- Holds a soft, sleeved part against the back of a hot plate: a thermal fuse in one place, a bundle of wires in another. One shape for both, four per toaster, 400,000 a year.
- Datum: the hole of an M3 screw, on top of a boss 6 across.
- The plate's back lies 5.5 below the boss's top.
- The sleeve runs past the boss, its axis 5.9 from the hole and 2.75 below the boss's top. It is of silicone and glass fibre, 6.0 across on the fuse and 5.8 on the wires, before squeezing.
- The fuse must be pressed to the plate through its sleeve to sense it; the wires must not slip when the lid moves.
- Up to 200 °C, for years, without losing grip.
- No sharp edge may cut the sleeve.

The boss sets the squeeze: with the clip flat on top, 5.5 mm is left for the sleeve. The fuse's sleeve is pinched by 0.5 mm and the wires' by 0.3, however hard the screw is driven.

The clip is a strip 8 wide and 0.4 thick that reaches over the sleeve and turns down behind it. The bend's inner radius is 2.4, close to the sleeve's own, so it wraps the sleeve and does not crease it. The lip ends 0.7 mm short of the plate, so the strip always seats on the boss first.

Spring-hard 301 stainless keeps its shape at 200 °C, where a plastic clip would relax. But it hardly springs: over the 2.9 mm from the boss's edge to the sleeve's axis, 10 N bends it by only about 0.01 mm. The squeeze is stored in the silicone sleeve, which takes a set in the heat, so the grip after years at 200 °C is still to be proved on heat-aged sleeves. The shape has one bend and one hole, so a progressive die makes it in one pass. Rounded lip corners and tumbling remove the burrs that could cut the sleeve.

The part in CadQuery (millimetres):

```python
"""Fuse clip.

Drawn with its lip up, the other way up from the brief: the hole's axis is x = y = 0,
the boss's top is at z = CLIP_T, and the plate lies toward +Z.
LAND, UNDER and BOSS_Z are heights in the hot plate's own frame; only their differences count here.
"""

import cadquery as cq

PLATE_WALL = 2.5
LAND = -5
UNDER = LAND - PLATE_WALL
SCREW_CLEAR = 3.4
BOSS_Z = -13
CLIP_T, CLIP_W, CLIP_R, CLIP_HEEL, CLIP_LIP, CLIP_OFFSET = 0.4, 8, 2.4, 4, 4.8, 5.9  # a clip pinches its sleeve against both plate and boss
CLIP_REACH = CLIP_OFFSET + (UNDER - BOSS_Z) / 2
STRIP_CORNER = 1.5

result = (
    cq.Workplane("YZ")
    .moveTo(-CLIP_HEEL, 0)
    .lineTo(CLIP_REACH - CLIP_R, 0)
    .tangentArcPoint((CLIP_REACH + CLIP_T, CLIP_T + CLIP_R), relative=False)
    .lineTo(CLIP_REACH + CLIP_T, CLIP_T + CLIP_LIP)
    .lineTo(CLIP_REACH, CLIP_T + CLIP_LIP)
    .lineTo(CLIP_REACH, CLIP_T + CLIP_R)
    .tangentArcPoint((CLIP_REACH - CLIP_R, CLIP_T), relative=False)
    .lineTo(-CLIP_HEEL, CLIP_T)
    .close()
    .extrude(CLIP_W / 2, both=True)
    .edges("(|Z and <Y) or (|Y and >Z)")
    .fillet(STRIP_CORNER)
    .copyWorkplane(cq.Workplane("XY"))
    .circle(SCREW_CLEAR / 2)
    .cutBlind(CLIP_T)
)
```
